Two arms push a crawler's front wheel forward to tension its track. Both are to be the same piece. Datum: the wheel's axis, x forward, y up.

- At the axis, each arm pushes on a fixed collar, 57.15 mm in diameter. The 25 mm axle must enter from the front before its collars go on.
- A cross-bridge, 19 mm thick and 63.5 mm high, joins the arms at x -145.
- A guide strip lies against one arm and must come off: two M10 bolts at x -165, y ±37.
- A lock plate on that strip, 50 mm high, passes sideways through the arm from x -173 to -163, weld included.
- Room across: 8 mm, between a roller that the arm passes when drawn back and the side plate.
- Drawn right back, the arm passes a 28.6 mm bar at x -175, y 60.

Each arm carries 6.3 kN rearward. Muddy. 800 a year.

The 8 mm of room calls for a flat arm. Laser-cut S355, 6.35 mm thick, leaves space to slide on both sides. Stress doesn't govern: the collar presses the eye with 6,300 / (57.15 × 6.35) = 17 MPa.

The eye is 57.7 mm in an end of 40 mm radius. Its 26 mm throat lets the axle in and faces forward, so the load falls on the closed side. Once the collar fills the eye, the axle can't leave.

At the rear the M10 holes are tapped in the arm itself, since there is no room for nuts. The short thread limits the tightening torque. The corners are rounded at 9 mm about these holes, which takes the arm past the bar with 1.8 mm to spare. A notch 13 mm deep and 52 mm high passes the lock plate and its weld, and leaves 6 mm to each thread. The holes are drilled and tapped in a jig after the fork is welded.

The part in CadQuery (millimetres):

```python
"""Fork arm. The idler's axle goes in by the throat, and its collar then fills the eye."""

import cadquery as cq

IDLER_Y = 912                      # the wheel's axis, from the drive sprocket's; WINDOW_YS and STRIP_Y count from there too
SLOT_CORNER = 2
WINDOW_YS = (713, 787)
TRAVEL = (-18, 32)                 # in use: back to slacken the track, forward as it stretches; drawn right back, to change the track, the wheel stands at -52
ARM_T = 6.35
ARM_EYE_R = 40
ARM_HOLE = 57.7
ARM_THROAT = 26
ARM_HEEL_R = 9                                   # round the strip's bolts, to pass under the 28.6 mm bar
STRIP_W = 16
FORK_BOLT_RISES = (37, -37)
STRIP_Y = WINDOW_YS[1] - TRAVEL[1] - STRIP_W / 2
ARM_NOTCH_L, ARM_NOTCH_H = 13, 52                # passes the lock plate and its weld
BOLT_D = 10

bolts, heel = STRIP_Y - IDLER_Y, FORK_BOLT_RISES[0] + ARM_HEEL_R

throat = cq.Workplane("XY").box(2 * ARM_EYE_R, ARM_THROAT, ARM_T, centered=(False, True, False))
notch = (
    cq.Workplane("XY")
    .center(bolts - ARM_HEEL_R, 0)
    .rect(2 * ARM_NOTCH_L, ARM_NOTCH_H)
    .extrude(ARM_T)
    .edges("|Z")
    .fillet(SLOT_CORNER)
)

arm = (
    cq.Workplane("XY")
    .moveTo(bolts - ARM_HEEL_R, -heel)
    .lineTo(bolts + ARM_HEEL_R, -heel)
    .lineTo(0, -ARM_EYE_R)
    .threePointArc((ARM_EYE_R, 0), (0, ARM_EYE_R))
    .lineTo(bolts + ARM_HEEL_R, heel)
    .lineTo(bolts - ARM_HEEL_R, heel)
    .close()
    .pushPoints([(0, 0)])
    .circle(ARM_HOLE / 2)
    .pushPoints([(bolts, rise) for rise in FORK_BOLT_RISES])
    .circle(BOLT_D / 2)
    .extrude(ARM_T)
    .edges("|Z")
    .edges("<X")
    .fillet(ARM_HEEL_R)
    .cut(throat)
    .cut(notch)
)

result = arm
```
